On the outside of each wheel of an indoor robot, one piece has to keep the tyre from creeping off the rim and the rim from sliding off its axle. It is also the visible face of the wheel. The rim is 172 mm across; its hub ends flush with its outer edge in a 49 mm face with three M4 threads on a 36 mm circle. An M8 button-head screw, its head 4.4 mm high, goes into the axle's end through the centre. The tyre is stretched over the rim and grips it, so it carries the turning loads itself. Its end face is flush with the rim's edge out to 194 mm diameter. The wheel may brush against cabinet plinths. With four to a robot, that makes 400 a year.

A flat, open piece with spokes suits a laser. The ring is cut from 5052 plate as thick as the spokes' crowns; hub, rim and arches are then milled, and it is tumbled and anodised clear.

At 192 mm across it reaches 10 mm beyond the rim and stays 1 mm inside the tyre's raised edge. The rim band is 8 mm wide and 5 mm thick. It covers the outer 8 of those 10 mm of the tyre's end face, and only the spokes cross the rim's edge. The hub is a hexagon 62 mm over its corners, wider than the hub face it sits on. It has a 9 mm hole for the axle screw and three 4.5 mm holes for the M4 screws.

Six spokes, 4.5 mm wide, run out from the hexagon's corners. They arch 5 mm outward, which puts their crowns 0.6 mm beyond the axle screw's head, so a plinth touches the spokes first. The windows' corners have 3 mm radii.

CAD program (CadQuery, mm):

```python
"""Spoke ring. Holds the tyre on the rim, and the rim on the axle."""

import cadquery as cq

CLEARANCE = {3: 3.4, 4: 4.5, 5: 5.5, 6: 6.6, 8: 9, 12: 12.5}
HUB_PCD = 36
SPOKE_RING_D, SPOKE_RING_W, SPOKE_T, SPOKES, SPOKE_W, SPOKE_HUB_D = 192, 8, 5, 6, 4.5, 62  # the hub is a hexagon
SPOKE_ARCH, SPOKE_RISE = (34, 84), 5  # the spokes arch outward between these radii

inner, outer = SPOKE_ARCH
height = 2 * SPOKE_T + SPOKE_RISE

windows = (
    cq.Workplane("XY")
    .circle(SPOKE_RING_D / 2 - SPOKE_RING_W)
    .extrude(height)
    .cut(cq.Workplane("XY").polygon(SPOKES, SPOKE_HUB_D).extrude(height))
)
spoke_pair = cq.Workplane("XY").rect(SPOKE_RING_D, SPOKE_W).extrude(height)
for k in range(SPOKES // 2):
    windows = windows.cut(spoke_pair.rotate((0, 0, 0), (0, 0, 1), 360 * k / SPOKES))
windows = windows.edges("|Z").fillet(3)

arch = (
    cq.Workplane("XZ")
    .moveTo(inner, SPOKE_T)
    .threePointArc(((inner + outer) / 2, SPOKE_T + SPOKE_RISE), (outer, SPOKE_T))
    .close()
    .revolve(360, (0, 0), (0, 1))
)

ring = (
    cq.Workplane("XY")
    .circle(SPOKE_RING_D / 2)
    .extrude(SPOKE_T)
    .union(arch)
    .cut(windows)
    .copyWorkplane(cq.Workplane("XY", origin=(0, 0, SPOKE_T)))
    .pushPoints([(0, 0)])
    .hole(CLEARANCE[8], SPOKE_T)
    .polarArray(HUB_PCD / 2, 60, 360, 3)
    .hole(CLEARANCE[4], SPOKE_T)
)

result = ring
```
